Between two bronze bushes, whose faces are 4.0 mm apart, turns the second spindle of a micro servo's gear train. The bushes are bored 1.52 mm and are 1.6 mm deep, with closed ends. Counted from the lower bush face, the spindle drives a 28-tooth wheel (module 0.3, 25 degrees, centres 5.45 mm) at 3.5:1, from 2.4 to 3.95 mm. Near its lower end it carries its own driving wheel, whose crown is 1.5 mm thick and brings in 0.14 N m. At stall the driven wheel pushes back with 104 N along the pitch line. The spindle turns in grease at up to 1,600 rpm, and 6,000 are needed each year.

At 3.5:1 the pinion has 8 teeth, and their roots are only 1.92 mm across. A bore for a 1.5 mm pin would leave 0.2 mm of rim, so teeth and spindle are one piece of 420 stainless, turned, hobbed, hardened and ground.

The toothed body is 3.9 mm long, which leaves 0.05 mm of play at each bush. The journals are 1.5 mm across and 1.5 mm long, with 0.25 mm chamfers, and stop short of the closed ends. The upper one takes about 84 N at 0.7 mm from the teeth: 59 N mm / 0.33 mm³ = 180 MPa, which is low for hardened steel.

Over the lowest 1.5 mm the teeth are turned down from 3.18 to 2.6 mm. A wheel with a toothed hole can be pressed on this stub. The tooth flanks then carry the torque, and the full teeth above make the shoulder.

CAD program (FreeCAD, mm):

```python
"""Second pinion. Cut on its own spindle, whose ground journals run in the two bushes: the lower one sits in a hood on the case's deck, the upper one in the case's roof.
z = 0 is the underside of the toothed body, 0.05 mm above the lower bush face."""

import math
import FreeCAD as App
import Part
from FreeCAD import Vector

COVER_H = 4
MIDDLE_H = 15
SHAFT_LEAD_IN = 0.25
PINION_SHIFT, PINION_ADDENDUM, DEDENDUM, ROOT_FILLET = 0.45, 0.85, 1.25, 0.35  # in modules
END_PLAY = 0.05
PIN_D = 1.5
JOURNAL_L = 1.5
BUSH_L = 1.6
CROWN_T = 1.5
STUB_2_D = 2.6
GEAR_ROOM_H = 5.9
HOOD_TOP = 16.8
MIDDLE_Z = COVER_H
TOP_Z = MIDDLE_Z + MIDDLE_H
ROOF_Z = TOP_Z + GEAR_ROOM_H
BUSH_SEAT_DEPTH = BUSH_L - END_PLAY  # a bush stands proud of hood and roof, and takes the end thrust
HOOD_BUSH_Z = MIDDLE_Z + HOOD_TOP - BUSH_SEAT_DEPTH
ROOF_BUSH_Z = ROOF_Z + BUSH_SEAT_DEPTH
GEARS_TOP = ROOF_BUSH_Z - BUSH_L - END_PLAY
PINION_2_Z = HOOD_BUSH_Z + BUSH_L + END_PLAY
PINION_2_H = GEARS_TOP - PINION_2_Z


def polar(radius, angle):
    return Vector(radius * math.cos(angle), radius * math.sin(angle), 0)


class Teeth:
    """Shift and addendum are in modules; thinning is this gear's share of the backlash."""

    def __init__(self, module, count, pressure_angle, shift, addendum, thinning):
        self.module = module
        self.count = count
        self.pressure_angle = pressure_angle
        self.shift = shift
        self.addendum = addendum
        self.thinning = thinning

    @property
    def tip_d(self):
        return round(self.module * (self.count + 2 * (self.shift + self.addendum)), 2)

    @property
    def root_d(self):
        return self.module * (self.count + 2 * (self.shift - DEDENDUM))


PINION_3 = Teeth(0.3, 8, 25, PINION_SHIFT, PINION_ADDENDUM, 0.02 / 2)


def toothed(teeth, first):
    """Involute spur teeth with round roots; the first tooth points at the angle first."""
    pressure, pitch_r, step = math.radians(teeth.pressure_angle), teeth.module * teeth.count / 2, 2 * math.pi / teeth.count
    base_r, tip_r, root_r = pitch_r * math.cos(pressure), teeth.tip_d / 2, teeth.root_d / 2
    foot_r = max(base_r, root_r + ROOT_FILLET * teeth.module)
    thickness = teeth.module * (math.pi / 2 + 2 * teeth.shift * math.tan(pressure)) - teeth.thinning

    def half(radius):
        roll = math.acos(base_r / radius)
        return thickness / (2 * pitch_r) + math.tan(pressure) - pressure - math.tan(roll) + roll

    def flank_arc(side, radii):
        return Part.Arc(*[polar(r, side * half(r)) for r in radii]).toShape()

    flank = [foot_r + (tip_r - foot_r) * share for share in (0, 0.12, 0.35, 0.68, 1)]
    tooth = [
        flank_arc(-1, flank[:3]),
        flank_arc(-1, flank[2:]),
        Part.Arc(polar(tip_r, -half(tip_r)), polar(tip_r, 0), polar(tip_r, half(tip_r))).toShape(),
        flank_arc(1, flank[:1:-1]),
        flank_arc(1, flank[2::-1]),
        Part.Arc(polar(foot_r, half(foot_r)), polar(root_r, step / 2), polar(foot_r, step - half(foot_r))).toShape(),
    ]
    edges = [edge.rotated(Vector(0, 0, 0), Vector(0, 0, 1), first + k * 360 / teeth.count) for k in range(teeth.count) for edge in tooth]
    return Part.Face(Part.Wire(edges))


def turned_down(teeth, stub_d, height):
    """What is taken off a pinion's teeth to leave the stub."""
    return Part.makeCylinder(teeth.tip_d, height).cut(Part.makeCylinder(stub_d / 2, height))


pinion = Part.makeCylinder(PIN_D / 2, PINION_2_H + 2 * JOURNAL_L, Vector(0, 0, -JOURNAL_L))
pinion = pinion.makeChamfer(SHAFT_LEAD_IN, [e for e in pinion.Edges if isinstance(e.Curve, Part.Circle)])
pinion = pinion.fuse(toothed(PINION_3, 90).extrude(Vector(0, 0, PINION_2_H))).removeSplitter()
pinion = pinion.cut(turned_down(PINION_3, STUB_2_D, CROWN_T)).removeSplitter()

result = pinion
Part.show(result)
```
